Needed 120 times a year: the link between an air motor and the shaft it drives, carrying 19 N m at stall and reversing often, in a wet machine. Measured from the root of the driven shaft's 9.5 mm square, that square is 14.5 mm long, and the motor's, of the same size, runs from 15.5 mm to a shoulder at 31.8 mm. The motor is screwed in until its lever points the right way, so its end may lie 0.75 mm nearer or further. The driven shaft floats 0.15 mm either way along its axis, and the two axes may be slightly offset; a fixed bore of 21 mm surrounds the space.

Both ends are squares of one size, so a plain sleeve with one square hole right through serves, with no screws or keys. It is turned and drilled from 303 bar, and the hole is broached.

The hole is 9.6 mm across, 0.1 mm more than the squares, so the sleeve floats and takes up a small offset. Its length of 30.5 mm follows from the motor's nearest place and the shaft's float: 31.8 − 0.75 − 0.15 = 30.9 mm between the shoulders, which leaves 0.4 mm at the worst. A sleeve of 31 mm would suit the motor's nearest place alone, and be 0.1 mm too long once the shaft floats toward it: it would take away part of the float, and 0.2 mm of error in the lengths would wedge it between the shoulders and load the shaft's bearings. The ends of the two squares come closer still, to 15.5 − 14.5 − 0.75 − 0.15 = 0.1 mm, and 0.4 mm of error would load the bearings there. The driven shaft's designer is therefore asked to shorten its square to 14 mm, which leaves 0.6 mm between the ends. At the nominal place the sleeve then covers the whole of the shaft's square and 15 mm of the motor's.

Outside it measures 19 mm, which leaves 1 mm all round in the bore. At the corners of the square the wall is 2.7 mm. Taken as a tube with a bore as wide as those corners, it sees 19 MPa in shear at 19 N m. The hole has a 1 mm chamfer at both ends to help it onto the squares.

The part in build123d (millimetres):

```python
"""Coupling."""

import math
from build123d import *

ON_BASE = (Align.CENTER, Align.CENTER, Align.MIN)
SQUARE = 9.5
COUPLING_PLAY = 0.1
COUPLING_D, COUPLING_L = 19, 30.5  # the shoulders come to 30.9 with the motor at its nearest and the shaft floated toward it


def path(*corners, close=False):
    """A wire through corners (x, y, z); a fourth size rounds the corner."""
    points, ends = [Vector(c[:3]) for c in corners], []
    for k, (here, corner) in enumerate(zip(points, corners)):
        if len(corner) < 4:
            ends.append([here])
            continue
        back, on = (points[k - 1] - here).normalized(), (points[(k + 1) % len(points)] - here).normalized()
        half, radius = math.radians(back.get_angle(on)) / 2, corner[3]
        ends.append([here + back * radius / math.tan(half), here + (back + on).normalized() * radius * (1 / math.sin(half) - 1), here + on * radius / math.tan(half)])
    edges = []
    for k, end in enumerate(ends):
        if len(end) == 3:
            edges.append(Edge.make_three_point_arc(*end))
        if (close or k + 1 < len(ends)) and (ends[(k + 1) % len(ends)][0] - end[-1]).length > 1e-6:
            edges.append(Edge.make_line(end[-1], ends[(k + 1) % len(ends)][0]))
    return Wire(edges)


def outline(*corners, on=Plane.XY):
    """A face through corners (u, v) of a plane; a third size rounds the corner."""
    return on * Face(path(*[(u, v, 0, *radius) for u, v, *radius in corners], close=True))


def half_section(*corners):
    """Half of a turned piece, through corners (diameter, z); a third size chamfers the corner."""
    points, cut = [Vector(d / 2, z) for d, z, *_ in corners], []
    for k, (here, corner) in enumerate(zip(points, corners)):
        beside = (points[k - 1], points[(k + 1) % len(points)])
        cut += [here + (p - here).normalized() * corner[2] for p in beside] if len(corner) == 3 else [here]
    return outline(*[(p.X, p.Y) for p in cut], on=Plane.XZ)


def coupling_blank():
    bore = SQUARE + COUPLING_PLAY
    with BuildPart() as part:
        revolve(half_section((bore, 0, 1), (COUPLING_D, 0, 0.5), (COUPLING_D, COUPLING_L, 0.5), (bore, COUPLING_L, 1)))
    return part.part


with BuildPart() as part:
    add(coupling_blank())
    Box(SQUARE + COUPLING_PLAY, SQUARE + COUPLING_PLAY, COUPLING_L, align=ON_BASE, mode=Mode.SUBTRACT)

result = part.part
```
